Rain must stay out of the joint between a printed motor cover and the flat aluminium plate that it bolts to. The cover's rim is 2.5 mm wide and symmetrical about x = 0; its outer corners on one side lie at x 62.5, z 73 (radius 3), x 62.5, z 32 (radius 3), x 44, z 32 (radius 6.5) and x 21, z -9 (radius 4), in millimetres. Four bolts inside the rim draw the cover down until its bosses meet the plate, which leaves a 1.3 mm gap under the rim. Two countersunk M3 screws lie flush in the plate at x ±17, z -4.5; their sinks are 6.7 mm wide and reach 1.4 mm under the rim. The cover comes off for belt adjustment, and the seal should then stay on the plate. The maker needs ten a year.

A printed rim isn't perfectly flat, and only four bolts press on it, so the seal has to be soft. Closed-cell EPDM foam, 2 mm thick, is squeezed to the 1.3 mm gap: 35 %. The cover's bosses set that figure, not the fitter's hand.

The band follows the rim's outline and is 2.5 mm wide, so it uses the whole face. The bolts stand inside it, and it needs no holes. Only at the plate's two countersunk screws does it bear on less: 1.1 mm of flat plate is left outside each sink. The gap round those heads is filled flush with sealant before the band goes on, and the band is peeled back there when the screws must come out.

It is laser-cut from self-adhesive sheet. That needs no cutting die for ten pieces, and the adhesive holds the thin ring in shape on the plate while the cover is off.

CAD program (CadQuery, mm):

```python
"""Cover gasket, drawn lying flat: the brief's z runs along y here, and the thickness along z."""

import cadquery as cq

CARRIAGE_HALF = 62.5
HOUSING_TOP = 73
HOUSING_SILL = 32
HOUSING_OUTLINE = [(CARRIAGE_HALF, HOUSING_TOP, 3), (CARRIAGE_HALF, HOUSING_SILL, 3), (44, HOUSING_SILL, 6.5), (21, -9, 4)]  # right half: x, z, radius
COVER_WALL = 2.5
FOAM_T = 2


def rounded_outline(points):
    """A closed wire through corners given as x, y, radius."""
    outline = cq.Wire.makePolygon([cq.Vector(x, y, 0) for x, y, _ in points], close=True)
    for x, y, radius in points:
        if radius:
            corner = min(outline.Vertices(), key=lambda v: (v.Center() - cq.Vector(x, y, 0)).Length)
            outline = outline.fillet2D(radius, [corner])
    return outline


def both_halves(half):
    return half[::-1] + [(-x, y, radius) for x, y, radius in half]


def housing_outline():
    return rounded_outline(both_halves(HOUSING_OUTLINE))


outline = housing_outline()
width = COVER_WALL
thickness = FOAM_T

opening = cq.Workplane("XY").add(outline).toPending().offset2D(-width).extrude(thickness)

result = cq.Workplane("XY").add(outline).toPending().extrude(thickness).cut(opening)
```
